This frame carries every shaft of a gloved electric prosthetic hand, 600 a year. From the hub axis, x to the wrist, z to the back of the hand, depths from the gear case's face: a 13 x 5 mm bearing at (0, 0), 4.8 deep, under 270 N; an 18.6 mm motor tube at (0, 21); two 8 mm bushes at (-17.5, 24), between fingers 11.6 mm apart; a 5 mm thumb post at (-23.2, -15.1), round which a gear sector sweeps 24.2 mm, to 4.2 deep, and a coupler's eye 18.3 mm, to 6.9 deep, its bar running on to the fingers' crank pin, at (-29.1, 17) when the hand is closed; gear-case dowels, 2 mm, at (15, 21.5) and (17.9, -3), and M2.5 screws at (-11.7, 17.3), (13.6, 13.3) and (10.2, -14.9). Behind lies a 30.5 x 20.5 mm board, 15.5 deep, its middle at (7.25, -3.25), with M2 screws at (-5, 4) and (19.5, -10.5); over it, 20 deep, a lid with M2 screws at (-10.7, 8), (26.5, 18) and (26.5, -3.5), under which the motor's leads enter at x 0 in a 3.5 mm bush; at x 30, z 7.5, 12 deep, a wrist tube with a 9 mm pilot, four M3 screws on 7.1 mm radius and a 7 mm cable hole.

Gears mesh well only if their axes keep their places, so one block holds them all. It is milled from 7075-T6 and anodised against damp. A casting would still need every seat milled.

The bearing, tube, near bush and dowel seats open toward the gear case and are cut in one set-up. The floor steps down with what moves above it: 4.8 mm under the sector, 7.1 mm under the coupler. Round the thumb post a lug of 4.6 mm radius rises back to 4.8 mm and lengthens the post's seat.

The board's bay comes in from behind, 31.5 x 21.5 mm, and leaves a 1.9 mm floor. Behind the bearing a boss keeps a 1.4 mm shoulder. Its 7.5 mm hole lets a press back the shaft or drive it out. The whole piece is 20 mm deep, and its end wall, 7 mm thick, takes the wrist's pilot and its four threads, 6.5 mm long. Their core holes are 7.75 mm deep, so the two rear ones break into the bay and are deburred there, where the supply leads lie.

The part in CadQuery (millimetres):

```python
"""Chassis. z = 0 is the face under the gear case; the piece lies below it.

From the hub axis, x runs to the wrist and y to the back of the hand (the brief's z).
Names in _Y are depths from the side cover's outer face, which lies 10 mm above z = 0.
"""

from math import asin, atan2, cos, degrees, dist, radians, sin
import cadquery as cq


def polar(r, angle, about=(0, 0)):
    return (about[0] + r * cos(radians(angle)), about[1] + r * sin(radians(angle)))


LEAD_IN = 0.3
TAP_DRILL = {2: 1.6, 2.5: 2.05, 3: 2.5, 4: 3.3, 5: 4.2, 6: 5.0}
FAST_MODULE, PINION_TEETH, WHEEL_TEETH = 0.5, 24, 60
SLOW_MODULE = 0.7
SHAFT_TEETH = 11
SECTOR_TEETH = 68
THUMB_BEARING = 213
HUB = (0, 0)
MOTOR = (0, FAST_MODULE * (PINION_TEETH + WHEEL_TEETH) / 2)
THUMB = polar(SLOW_MODULE * (SHAFT_TEETH + SECTOR_TEETH) / 2, THUMB_BEARING)
KNUCKLE = (-17.5, 24)
WRIST_Y, WRIST_Z = 22, 7.5
COUPLER_T = 2.5


def heading(a, b):
    return degrees(atan2(b[1] - a[1], b[0] - a[0]))


COVER_T = 4
CASE_T = 6
PLATE_T = 10
BAY_T = 10
PLATE_Y = COVER_T + CASE_T
BACK_Y = PLATE_Y + PLATE_T
LID_Y = BACK_Y + BAY_T
SIDE_GAP = 0.2
REAR_BEARING = (4, 13, 5)
LONG_SCREWS = [(-11.7, 17.3), (13.6, 13.3), (10.2, -14.9)]
COVER_SCREW = 2.5
COVER_THREAD = 5
DOWELS = [(15, 21.5), (17.9, -3)]
DOWEL_D = 2
PLATE_DOWEL_DEEP = 4.5
CROWN_R = 10.8
CASE_BACK = [(-6.5, -19, 4), (*LONG_SCREWS[2], 3.6), (14.2, -1.5, 6.8), (14.5, 19, 6.8), (*MOTOR, CROWN_R)]
SECTOR_T, SECTOR_ROOM_R, PINION_ROOM_R, COUPLER_ROOM_R = 4, 25, 7.2, 18.9
SECTOR_Y = PLATE_Y + SIDE_GAP
COUPLER_Y = SECTOR_Y + SECTOR_T + SIDE_GAP
FLOOR_Y = COUPLER_Y + COUPLER_T + SIDE_GAP
LUG_Y = SECTOR_Y + SECTOR_T + 0.6  # the thumb's lug, the floor under the sector and the rear bearing's face
THUMB_LUG_R, KNUCKLE_LUG_R, END_X, END_STEP = 4.6, 6, 30, 4
END_CORNERS = [(END_X - 9, -12, 4), (END_X - 3, -3.5, 3), (END_X - 3, 18.5, 3)]
ANVIL_HOLE = 7.5  # behind the rear bearing: a press backs the hub shaft through it, or drives it out
PLATE_POCKETS = [[(12, 6, 3.5), (*HUB, -8.5), (6, -10.2, 2.7), (12, -8, 3.5)], [(-11.3, 12.5, 2.2), (-11.3, 10.5, 2.2), (-7.3, 8.7, 2.2), (-4.5, 9.3, 1.8)],
                 [(17.7, 10, 1.8), (18, 17.5, 1.7)], [(4.5, 9.3, 1.8), (5.9, 8.5, 1.8), (8.3, 12.2, 1.8)]]
BAY_MID, BAY_SIZE, BAY_R, BAY_FLOOR_Y = (7.25, -3.25), (31.5, 21.5), 3, 19
BEARING_BOSS_R, BEARING_BOSS_Y = 8, 21.2
WELL_MID, WELL_SIZE = (18, 10), (10, 19.5)  # takes the supply lead's slack
BOARD_Y = 25.5
BOARD_HOLES, POST_D = [(-12.25, -7.25), (12.25, 7.25)], 5  # from the board's middle, seen from the lid
POSTS = [(BAY_MID[0] + x, BAY_MID[1] - y) for x, y in BOARD_HOLES]
LID_SCREWS = [(-10.7, 8), (26.5, 18), (26.5, -3.5)]
SMALL_SCREW = 2
LID_THREAD = 5
POST_THREAD = 3.7
LEAD_NOTCH = 3.5
BAY_TOP = BAY_MID[1] + BAY_SIZE[1] / 2
TUBE_D = 20
TUBE_SEAT_D = 18.6
BUSH_D = 8
THUMB_AXLE_D = 5
BARREL_PILOT_D, BARREL_PILOT_L, CABLE_HOLE = 9, 1.5, 7  # the supply plug passes this hole
BARREL_SCREW = 3
BARREL_SCREW_R = 7.1
BARREL_THREAD = 6.5


def level(y):
    return PLATE_Y - y


def at_level(y):
    return cq.Workplane("XY", origin=(0, 0, level(y)))


def belt(plane, *circles):
    """The outline of a belt laid anticlockwise round circles (x, y, r); a negative r is a hollow.

    Where two runs cross before they reach the circle between them, they meet in a corner.
    """
    following = circles[1:] + circles[:1]
    runs = []
    for (x, y, r), (u, v, s) in zip(circles, following):
        way = heading((x, y), (u, v)) - degrees(asin((s - r) / dist((x, y), (u, v))))
        runs.append((polar(r, way - 90, (x, y)), polar(s, way - 90, (u, v)), way))
    outline = plane.moveTo(*runs[0][0])
    for (_, end, way), (onward, _, next_way), (x, y, r) in zip(runs, runs[1:] + runs[:1], following):
        turn = next_way - way
        if (turn if r > 0 else -turn) % 360 > 270:
            outline = outline.lineTo(*polar(r / cos(radians(turn / 2)), way - 90 + turn / 2, (x, y)))
        else:
            outline = outline.lineTo(*end).tangentArcPoint(onward, relative=False)
    return outline.close()


def turned(places, *corners):
    """A turned piece at each of the places, from the corners (diameter, z) of its half section."""
    piece = (
        cq.Workplane("XZ")
        .polyline([(d / 2, z) for d, z in corners])
        .close()
        .revolve(360, (0, 0, 0), (0, 1, 0))
        .val()
    )
    return places.eachpoint(lambda loc: piece.moved(loc), True)


def on_top(z, *places):
    return cq.Workplane("XY", origin=(0, 0, z)).pushPoints(places)


def on_back(z, *places):
    back = cq.Plane(origin=(0, 0, z), xDir=(1, 0, 0), normal=(0, 0, -1))
    return cq.Workplane(back).pushPoints([(x, -y) for x, y in places])


def drill_deep(d, thread):
    """A blind thread's core hole runs on for the tap's lead."""
    return thread + 2.5 * (d - TAP_DRILL[d])


def tapped(places, d, thread):
    """The room of blind tapped holes whose mouths are at the places."""
    core, deep = TAP_DRILL[d], drill_deep(d, thread)
    return turned(places, (0, 0), (0, -deep - 0.3 * core), (core, -deep), (core, -thread), (d, -thread), (d, 0))


def seat(places, d, deep):
    """A bore with its lead-in, at each of the places."""
    return turned(places, (0, 0), (0, -deep), (d, -deep), (d, -LEAD_IN), (d + 2 * LEAD_IN, 0))


def plate_outline(plane, *end):
    """end: the circles that close it toward the wrist."""
    return belt(plane, (-6, -16, 4), (*LONG_SCREWS[2], 3.6), *end, CASE_BACK[3], (*MOTOR, CROWN_R), (-11.5, 33.5, -5),
                (*KNUCKLE, KNUCKLE_LUG_R), (-20, 12, -5), (-21.5, -3.5, -7), (*THUMB, THUMB_LUG_R))


def bay_outline(plane):
    return belt(plane, (-7.5, -13, 3), *END_CORNERS, (15, 18.5, 3), (*MOTOR, -TUBE_D / 2 - 0.6), (*LID_SCREWS[0], 2.8))


def bay_block(y, mid, size, r):
    """A block with rounded corners, from depth y to the bay's floor."""
    return at_level(y).center(*mid).rect(*size).extrude(y - BAY_FLOOR_Y).edges("|Z").fillet(r)


def bearing_boss():
    """Carries the hub's rear bearing, and runs into the bay's corner."""
    return bay_block(BEARING_BOSS_Y, (BEARING_BOSS_R - 15, 15 - BEARING_BOSS_R), (30, 30), BEARING_BOSS_R)


def post_pads():
    """The board's two seats, which fill corners of the bay."""
    return [
        bay_block(BOARD_Y, (x + way * POST_D / 2, z - way * POST_D / 2), (2 * POST_D, 2 * POST_D), POST_D / 2)
        for (x, z), way in zip(POSTS, (-1, 1))
    ]


def bay_room():
    room = bay_block(LID_Y, BAY_MID, BAY_SIZE, BAY_R).union(bay_block(LID_Y, WELL_MID, WELL_SIZE, BAY_R))
    for pad in post_pads():
        room = room.cut(pad)
    return room.cut(bearing_boss())


chassis = (
    plate_outline(at_level(PLATE_Y), CASE_BACK[2]).extrude(-END_STEP)
    .union(plate_outline(at_level(PLATE_Y + END_STEP), *END_CORNERS).extrude(END_STEP - PLATE_T))
    .union(bay_outline(at_level(BACK_Y)).extrude(-BAY_T))
)

# sector, pinion and coupler rooms, with the thumb's lug standing in them
chassis = (
    chassis
    .cut(on_top(0, THUMB).circle(SECTOR_ROOM_R).extrude(level(LUG_Y)))
    .cut(on_top(0, HUB).circle(PINION_ROOM_R).extrude(level(LUG_Y)))
    .cut(belt(at_level(PLATE_Y), (*THUMB, COUPLER_ROOM_R), (-23, 9, 7.5)).extrude(level(FLOOR_Y)))
    .union(on_top(level(FLOOR_Y), THUMB).circle(THUMB_LUG_R).extrude(FLOOR_Y - LUG_Y))
)

# electronics bay and its lead notch
chassis = (
    chassis
    .cut(at_level(LID_Y).center(0, BAY_TOP + 1.5).slot2D(5 + LEAD_NOTCH, LEAD_NOTCH, 90).extrude(LEAD_NOTCH))
    .cut(bay_room())
)

for pocket in PLATE_POCKETS:
    chassis = chassis.cut(belt(at_level(PLATE_Y), *pocket).extrude(level(FLOOR_Y)))

# bores
for at, d in ((MOTOR, TUBE_SEAT_D), (KNUCKLE, BUSH_D)):
    chassis = chassis.cut(seat(on_top(0, at), d, PLATE_T)).cut(seat(on_back(-PLATE_T, at), d, PLATE_T))
chassis = (
    chassis
    .cut(seat(on_top(level(LUG_Y), HUB), REAR_BEARING[1], REAR_BEARING[2]))
    .cut(on_top(0, HUB).circle(ANVIL_HOLE / 2).extrude(level(LID_Y)))
    .cut(seat(on_back(-PLATE_T, THUMB), THUMB_AXLE_D, PLATE_T))
    .cut(seat(on_top(0, *DOWELS), DOWEL_D, PLATE_DOWEL_DEEP))  # an m6 pin in H7, shut in between two blind holes
)

# screws
chassis = chassis.cut(tapped(on_top(0, *LONG_SCREWS), COVER_SCREW, COVER_THREAD))
for y, places, deep in ((LID_Y, LID_SCREWS, LID_THREAD), (BOARD_Y, POSTS, POST_THREAD)):
    chassis = chassis.cut(tapped(on_back(level(y), *places), SMALL_SCREW, deep))

# wrist end
wrist = cq.Workplane("YZ", origin=(END_X, WRIST_Z, level(WRIST_Y)))
chassis = (
    chassis
    .cut(wrist.circle(BARREL_PILOT_D / 2).extrude(-(BARREL_PILOT_L + 0.3)))
    .cut(wrist.circle(CABLE_HOLE / 2).extrude(-(END_X - WELL_MID[0] - 2)))
    .cut(tapped(wrist.polarArray(BARREL_SCREW_R, 45, 360, 4), BARREL_SCREW, BARREL_THREAD))
)

result = chassis
```
